A folding roller conveyor stands on pairs of legs. This one is where the folding lattice ends and a rigid end section begins; one is needed on each side, 80 a year.

Heights are from the ground.
- Foot: a 40 mm square plate with a swivel castor, at 140 mm. The castor's wheel trails 30 mm behind the leg's middle. A 25 mm square cross-tube meets the inner face at 160 mm and ties the pair together.
- Last roller axle: centre at 452.7 mm. A 14 mm sleeve takes its M8 screw right through the leg.
- Lattice's lower pivot: a 12 mm pin through the leg. It is at 272.7 mm with the line stretched, and sinks 19 mm as the line closes. The leg must guide it and stop it at both ends.
- End section: a bar 30 mm high, fixed rigidly to the rear face at axle height.
- Rollers are 50 mm across.

Expect 500 N down, and 100 N along the line at the castor when the machine tows it.

A square tube gives flat faces for the welds and lets pin and screw cross it squarely. I take 30 x 30 x 2 mm in S235, sawn to 345 mm, so it ends at 485 mm, just above the rollers.

The pin's travel becomes an upright slot through both walls, 12.3 mm wide and 31.3 mm long. Its round ends stop the lattice, stretched and closed, so no separate stops are needed. A 14.2 mm hole, 312.7 mm from the lower end, takes the sleeve.

Towing bends the leg lengthwise. The slot is cut in the two side walls, along the middle of that bending, where it takes away almost no stiffness. The castor's trail adds to the bending, as the wheel runs behind the leg. The worst place is just under the end section's bar, where 100 N × 438 mm + 500 N × 30 mm gives 59 N·m, or about 32 MPa; at the slot it is about 23. Straight down, 500 N on the 168 mm² left beside the slot is 3 MPa.

CAD program (OpenSCAD, mm):

```openscad
// Fourth leg, counted from the machine. z = 0 is its lower end, 140 above the ground; x runs across the line and y along it.

$fn = 96;

ROLLER_D = 50;
ROLLER_STEP = 100;
ROLLER_DROP = 9;
ROLLER_COUNT = 21;
CHUTE_TOP = [-690, 968];
CHUTE = 360;
CHUTE_ANGLE = 26;
LANDING_PITCH = 54;
LANDING_SLOPES = [17:-1:5];
LANDING_GAP = 20;
LANDING_STEP = 4;  // the first crown lies LANDING_STEP under the chute's face
FIRST_ROLLER_Z = CHUTE_TOP[1]
    - (CHUTE + LANDING_GAP) * sin(CHUTE_ANGLE)
    - (ROLLER_D / 2 + LANDING_STEP) * cos(CHUTE_ANGLE);
LANDING_END_Z = FIRST_ROLLER_Z - sum([for (slope = LANDING_SLOPES) LANDING_PITCH * sin(slope)]);
LATTICE = 180;
LEG = 30;
LEG_WALL = 2;
LEG_Z = 140;
LEG_NODES = [for (n = [0:7:ROLLER_COUNT]) n];
PIVOT_HOLE = 12.3;
LEG_TOPS = [790, 720, 620, 485];
LEG_SLEEVE = 14;
LINK_LENGTHS = [for (s = [1, -1]) norm([ROLLER_STEP, LATTICE + s * ROLLER_DROP])];
FOLD = 13.5;  // degrees that the long links turn as the lattice closes, to a pitch of 53
CLOSED_STEP = LINK_LENGTHS[0] * sin(asin(ROLLER_STEP / LINK_LENGTHS[0]) - FOLD);
LEG_SLOT = sum([for (length = LINK_LENGTHS) sqrt(pow(length, 2) - pow(CLOSED_STEP, 2))]) / 2 - LATTICE;  // travel of a lower pivot in its leg

leg = 3;
k = LEG_NODES[leg];

function sum(v, i = 0) = i < len(v) ? v[i] + sum(v, i + 1) : 0;

// Height of a lattice pivot above the ground.
function node_z(k, low = false) = LANDING_END_Z - k * ROLLER_DROP - (low ? LATTICE : 0);

module rounded_square(side, radius) {
    offset(r = radius) square(side - 2 * radius, center = true);
}

module box_tube(side, wall, height) {
    linear_extrude(height) difference() {
        rounded_square(side, 1.5 * wall);
        rounded_square(side - 2 * wall, 0.5 * wall);
    }
}

// Extrudes a profile drawn in y and z through both walls of the leg.
module across_x() {
    rotate([90, 0, 90]) linear_extrude(2 * LEG, center = true) children();
}

// The lower pivot slides in it; its ends stop the lattice, stretched and closed.
module leg_slot(k) {
    hull() for (travel = [0, LEG_SLOT])
        translate([0, node_z(k, true) - LEG_Z - travel]) circle(d = PIVOT_HOLE);
}

difference() {
    box_tube(LEG, LEG_WALL, LEG_TOPS[leg] - LEG_Z);
    across_x() translate([0, node_z(k) - LEG_Z]) circle(d = LEG_SLEEVE + 0.2);
    across_x() leg_slot(k);
}
```
